Eighteen small cyclones drop fine sand from their tips. This part catches it and leads it down to a hinged door, out of which it falls when the owner empties the canister.

Datum: the underside of the plate that the tips pass through, z = 0, on the canister's axis.

- Tips: 10 mm across, six at radius 60 and twelve at radius 91, ending at z = -2.5.
- The plate's underside carries a 2 mm sponge, 201 mm across, to be squeezed to 1.3. It has a 12.6 mm hole round each of the three screws below.
- Three 3.5 mm thread-forming screws from below, at radius 72, at 30, 150 and 270 degrees, into posts that start at z = 2.5.
- A screen stands on this part: foot ring of radius 101 to 103 at z = -6.
- Door's sponge seal: radius 40 to 46.5, its top pressed down to z = -55.2.
- The door's ribs reach z = -43 between radius 71 and 100.
- Up to 1 kg of wet sand, which must slide out by itself.

Sand must not stay behind, so the part is a funnel without a bottom: the door closes it. From radius 98 just under the tips to 42 at the foot, the inside falls 45 mm over 56, or 39 degrees, which I expect wet sand to slide on.

The foot is a ring 2.3 mm wide, which presses into the door's sponge. The upper rim, 201.4 mm across, squeezes the other sponge by 0.7 mm. A ledge outside it at z = -6 carries the screen, which is trapped as the cup is screwed up and needs no fastening of its own.

Three bosses rise out of the funnel to the plate itself, so the screws pull solid on solid and the sponge's squeeze is fixed. The screws' heads sit up in wells that narrow from 8.3 mm to 7.6 at the head, open from below, which leaves only 2.5 mm under each head.

ABS with a wall of about 2.2 mm is ample for 10 N of sand. The funnel draws upward and the wells downward, so no slides are needed.

The part in FreeCAD (millimetres):

```python
"""Dirt cup. The funnel under the cones' tips; its foot stands on the door's seal, and its ledge carries the screen.
The brief's datum, the plate's underside, is at z = PLATE_Z = 184 here; up is +z in both."""

import math
import FreeCAD as App
import Part
from FreeCAD import Vector

WALL = 2.5
FINE_DRAFT = 0.6
TAPPING = {4.2: (8, 3.5, 4.6, 3.3, 8.2), 3.5: (6.6, 2.9, 3.9, 2.8, 7), 2.9: (5.5, 2.4, 3.2, 2.3, 6)}
FOAM_GAP = 1.3
DOOR_GAP = 3.8
DOOR_Z = 122
DOOR_WALL = 3
CUP_FOOT_R = 42
PLATE_Z = 184
CUP_R = 100.7
POST_R = 72
SCREEN = ((103, 178), (112, 222))  # outer radius and z of its lower and upper edge


def ring(r, count, start=0):
    return [polar(r, start + k * 360 / count) for k in range(count)]


def polar(r, angle):
    return r * math.cos(math.radians(angle)), r * math.sin(math.radians(angle))


def spin(points):
    """Revolves an outline of (r, z) about the z axis."""
    corners = [Vector(r, 0, z) for r, z in points]
    face = Part.Face(Part.makePolygon(corners + corners[:1]))
    return face.revolve(Vector(0, 0, 0), Vector(0, 0, 1), 360)


def post(d, at, height, draft=FINE_DRAFT):
    """Round bosses, d across at their root."""
    if not draft:
        return [Part.makeCylinder(d / 2, height, p) for p in at]
    return [Part.makeCone(d / 2, d / 2 - lean(height, draft), height, p) for p in at]


def lean(height, draft=FINE_DRAFT):
    return abs(height) * math.tan(math.radians(draft))


def cup_posts(z):
    return [Vector(x, y, z) for x, y in ring(POST_R, 3, 30)]


def cup_floor(depth=0):
    """The lower and the upper end (r, z) of the funnel's inside, or of a line so far under it; it falls at 39 degrees, so that sand slides."""
    return (CUP_FOOT_R + 0.1, DOOR_Z + DOOR_WALL + DOOR_GAP + 3 - depth), (CUP_R - 2.5, SCREEN[0][1] - 1.2 - depth)


foot, (r, ledge), rim = DOOR_Z + DOOR_WALL + DOOR_GAP, SCREEN[0], PLATE_Z - FOAM_GAP
cup = spin([(CUP_FOOT_R, foot), (CUP_FOOT_R + 2.3, foot), (CUP_FOOT_R + 2.4, foot + 2), (CUP_R - 0.3, ledge - 2.4), (r - 0.2, ledge - 2.4), (r - 0.2, ledge),
            (CUP_R + 0.1, ledge), (CUP_R, rim), (CUP_R - 2.3, rim), cup_floor()[1], cup_floor()[0]])

# Round the circle where the funnel's inside meets the rim
corner = Vector(cup_floor()[1][0], 0, cup_floor()[1][1])
cup = cup.makeFillet(WALL, [e for e in cup.Edges
                            if len(e.Vertexes) == 1 and e.Vertexes[0].Point.distanceToPoint(corner) < 1e-4])

low, seat = 144, PLATE_Z - WALL
funnel = spin([*cup_floor(1.5), (CUP_R, PLATE_Z), (CUP_FOOT_R, PLATE_Z)])
cup = cup.multiFuse([p.common(funnel) for p in post(13, cup_posts(low), PLATE_Z - low)]).removeSplitter()

# Screw holes, d across at their mouth
for hole in post(8.4, cup_posts(low), seat - low) + post(TAPPING[3.5][2], cup_posts(seat), WALL, 0):
    cup = cup.cut(hole)

result = cup.removeSplitter()
Part.show(result)
```
